Each of a toy robot's two eyes has a glowing frame round a black dome, and this part is that frame; 120,000 are needed a year. Measured inward from the front rim, it sits in a 21.7 mm round opening formed by two shell halves that close on it, and in a groove 24.4 mm in diameter between depths of 2.7 and 4.1 mm. Behind the groove, three ribs in each half back it, 1.2 mm wide and 3.5 mm apart, with their tips 10 mm from the joint between the halves, which runs through the eye's centre. The dome is 17.3 mm across; its edge rests at a depth of 2.8 mm and its central 2 mm stem is fixed from behind. Lamps shine from about 3 mm behind. A child may push the eye in with 100 N.

The ring must scatter light from behind and take a hard push, so it is moulded in grey diffusing polycarbonate.

A flange of 24 mm, 1.2 mm thick, fills the groove, and closing the shells traps it without a screw. Its edges are chamfered by 0.3 mm to find the groove. Under 100 N the six ribs bear on about 10 mm² of it, or some 10 MPa. Bending of the floor between them is still to be tested.

The front is 21.5 mm across and slopes inward as a funnel to the dome's seat, so the lit face is seen from the side as well. The seat leaves 0.1 mm a side round the dome. Its 1.2 mm floor closes the ring behind the dome, with a 2.2 mm hole for the stem. The mould parts at the flange's rear chamfer and the gate is on the flange's edge, where the shells hide its mark.

The model, in FreeCAD:

```python
"""Eye ring."""

import FreeCAD as App
import Part
from FreeCAD import Vector

PLAY = 0.1
EYE_D = 21.5
PUPIL_D = 17.3
PUPIL_EDGE = 1.3
EYE_FLANGE_D = 24
FLANGE_LEAD = 0.3
EYE_FLOOR = 2.8
EYE_BACK = 4
STEM_D = 2

r, seat = EYE_D / 2, PUPIL_D / 2 + PLAY
section = [(r - 0.03, 0), (r - 0.9, 0), (seat + 0.03, -PUPIL_EDGE), (seat, -EYE_FLOOR), (STEM_D / 2 + PLAY, -EYE_FLOOR),
           (STEM_D / 2 + PLAY, -EYE_BACK),
           (EYE_FLANGE_D / 2 - FLANGE_LEAD, -EYE_BACK), (EYE_FLANGE_D / 2, -EYE_BACK + FLANGE_LEAD),
           (EYE_FLANGE_D / 2, -EYE_FLOOR - FLANGE_LEAD), (EYE_FLANGE_D / 2 - FLANGE_LEAD, -EYE_FLOOR),
           (r, -EYE_FLOOR)]
points = [Vector(x, 0, z) for x, z in section]
face = Part.Face(Part.makePolygon(points + points[:1]))
ring = face.revolve(Vector(0, 0, 0), Vector(0, 0, 1), 360)

# outer edge of the lip
lip = [e for e in ring.Edges
       if isinstance(e.Curve, Part.Circle)
       and abs(e.Curve.Center.z) < 1e-6
       and abs(e.Curve.Radius - (r - 0.03)) < 1e-6]
ring = ring.makeFillet(0.35, lip)

result = ring
Part.show(result)
```
